Inside each of a foam cutter's two sliders, a drive cord and the spring that tensions it need a common anchor, which makes twenty a year. It stands on the slider's inner face, held by an M2 screw from outside, in a channel 10 mm deep, where one of the two pegs passes over a screw head that stands 2.4 mm high on the floor; the 0.5 mm cord and the spring's hook, of 0.5 mm wire and 3.6 mm inside, both pull in a plane 5 mm from that face. The spring pulls with 3.7 N one way and the cord with up to 8.2 N the other, and in one slider a leaf spring 0.4 mm thick locates against the peg with a 5.1 mm round notch.

A small post with a groove does the job, turned from 5 mm bright brass bar, which fits the 5.1 mm notch as it comes. Brass cuts a clean M2 thread, and the thread runs right through, so the length of the screw isn't critical, as long as it ends inside the peg.

The groove is centred 5 mm from the seat, so cord and spring pull in their own plane. It is 1.6 mm wide, enough for the 0.5 mm cord and the 0.5 mm hook side by side. Its 3.6 mm neck fits the inside of the hook and leaves 0.8 mm of brass round the thread.

The peg is 6.8 mm long. That leaves a 1 mm rim beyond the groove to keep the cord on, and 3.2 mm to the floor of the channel, or 0.8 mm over the screw head. It is grooved, tapped and parted off in one chucking.

CAD program (CadQuery, mm):

```python
"""Cord peg. z = 0 lies on the inside of the slider; the cord and the spring's hook sit in the groove."""

import cadquery as cq

TRUNK_H, WALL = 12.4, 1.2
LID_IN = TRUNK_H - WALL
CORD_Z = 6.2
PEG_D, PEG_L, PEG_NECK, PEG_GROOVE = 5, 6.8, 3.6, 1.6

groove = (
    cq.Workplane("XY", origin=(0, 0, CORD_Z - LID_IN))
    .circle(PEG_D / 2)
    .circle(PEG_NECK / 2)
    .extrude(PEG_GROOVE / 2, both=True)
)

peg = (
    cq.Workplane("XY")
    .circle(PEG_D / 2)
    .extrude(-PEG_L)
    .cut(groove)
    .faces(">Z")
    .workplane()
    .hole(2)  # M2
)

result = peg
```
